- Closes the control cabinet at the front of an outdoor vehicle, flush with the panel around it.
- Datum: centre of the 810 x 410 mm opening, x toward the hinges, y up.
- Behind the opening is a fixed seat, 27.4 mm back from the outer face. On it lies foam 8 mm thick and 12 mm wide, along the opening's edge, to be squeezed by about a third.
- Two hinges: M5 screws at x = 385, y = -163 ±16 and 160 ±16.
- Latch: 22 mm body at (-343, -40), M4 screws at y = -10 and 35 above it.
- Signal lamp: M4 screws at (120, 130) and (310, 130), 14 mm lead hole midway.
- Opens to 110° by hand; rain.
- Yearly need: 30.

A flat plate would need a separate rim to reach the seal. A pan folded from one sheet gives the rim and the stiffness together, on a press brake and without tooling. I use 3 mm S235.

The pan is 804 x 404 mm, which leaves 3 mm all round in the opening. Its depth follows from the seal: 27.4 mm to the seat less 5.4 mm of squeezed foam is 22 mm. The foam is then pressed by 33%. The rim's edge runs 3 to 6 mm in from the opening, well on the 12 mm strip. The four corners are welded shut and ground, or water would run in there.

The hinge holes are 6.4 mm, for M5 clinch nuts, since 3 mm is too thin for a good thread. The latch gets a 22.5 mm hole. The M4 holes are plain 4.5 mm, with the screws put in from behind so that none shows outside.

The part in build123d (millimetres):

```python
"""Left door."""

import math
from build123d import *

PANEL = 3
CLEAR = {3: 3.4, 4: 4.5, 5: 5.5, 6: 6.6, 8: 9, 10: 11, 12: 13.5, 16: 17.5, 20: 22, 24: 26}  # ISO 273 clearance holes
CLINCH_HOLE = {4: 5.4, 5: 6.4, 6: 8.7}
BUTTON_HOLE = 22.5  # IEC 60947-5-1, 22 mm
LEAD_HOLE = 14
DOOR_X = (250, 1060)
DOOR_Z = (370, 780)
DOOR_GAP = 3
DOOR_DEEP = 22
DOOR_W, DOOR_H = DOOR_X[1] - DOOR_X[0], DOOR_Z[1] - DOOR_Z[0]
DOOR_MID = (sum(DOOR_X) / 2, sum(DOOR_Z) / 2)
HINGE_Z = (412, 735)
HINGE_SCREWS = (20, 32)
LATCH_X = 312
LATCH_Z = 535
LATCH_SCREWS = (30, 75)
LAMP_X = 870
LAMP_Z = 705
LAMP_SCREWS = 190
ON = (Align.CENTER, Align.CENTER, Align.MIN)
UNDER = (Align.CENTER, Align.CENTER, Align.MAX)


def polar(r, angle):
    return (r * math.cos(math.radians(angle)), r * math.sin(math.radians(angle)))


def pair(pitch, at=(0, 0), upright=False):
    return [(at[0], at[1] + s * pitch / 2) if upright else (at[0] + s * pitch / 2, at[1]) for s in (-1, 1)]


def bores(points, d, z0, z1, plane=Plane.XY, mode=Mode.SUBTRACT):
    """Cylinders between two heights over a plane, cut from the part that is being built."""
    with Locations(*[plane.location * Pos(x, y, min(z0, z1)) for x, y in points]):
        Cylinder(d / 2, abs(z1 - z0), align=ON, mode=mode)


def fold(at, out, toward, width, length, t, r, angle=90):
    """A bend with its flange. at: the middle of the sheet's edge, on the side that it is folded toward."""
    plane = Plane(at, x_dir=out, z_dir=Vector(out).cross(Vector(toward)))
    spot = lambda radius, a: Vector(0, r) + Vector(polar(radius, a - 90))
    run = Vector(polar(length, angle))
    with BuildSketch(plane) as section:
        with BuildLine():
            ThreePointArc(spot(r, 0), spot(r, angle / 2), spot(r, angle))
            Polyline(spot(r, angle), spot(r, angle) + run, spot(r + t, angle) + run, spot(r + t, angle))
            ThreePointArc(spot(r + t, angle), spot(r + t, angle / 2), spot(r + t, 0))
            Line(spot(r + t, 0), spot(r, 0))
        make_face()
    extrude(section.sketch, width / 2, both=True)


def folded_pan(w, h, depth, t):
    """A pan with four folded sides. Its outer face lies on z = 0, its sides point to -z."""
    # Its corners are welded shut and ground; they are drawn open, as they leave the brake
    flat = (w - 4 * t, h - 4 * t)
    Box(*flat, t, align=UNDER)
    for i, j in ((1, 0), (-1, 0), (0, 1), (0, -1)):
        fold((i * flat[0] / 2, j * flat[1] / 2, -t), (i, j, 0), (0, 0, -1), flat[abs(i)], depth - 2 * t, t, t)


def door_pan(side):
    """A door with the holes of its hinges, latch and lamp, about its middle. side: 1 on the left."""
    on_door = lambda x, z: (side * (x - DOOR_MID[0]), z - DOOR_MID[1])
    folded_pan(DOOR_W - 2 * DOOR_GAP, DOOR_H - 2 * DOOR_GAP, DOOR_DEEP, PANEL)
    bores([p for z in HINGE_Z for p in pair(HINGE_SCREWS[1], on_door(DOOR_X[1] - HINGE_SCREWS[0], z), upright=True)], CLINCH_HOLE[5], -PANEL, 0)
    bores([on_door(LATCH_X, LATCH_Z)], BUTTON_HOLE, -PANEL, 0)
    bores([*(on_door(LATCH_X, LATCH_Z + up) for up in LATCH_SCREWS), *pair(LAMP_SCREWS, on_door(LAMP_X, LAMP_Z))], CLEAR[4], -PANEL, 0)
    bores([on_door(LAMP_X, LAMP_Z)], LEAD_HOLE, -PANEL, 0)


with BuildPart() as door:
    door_pan(1)

result = door.part
```
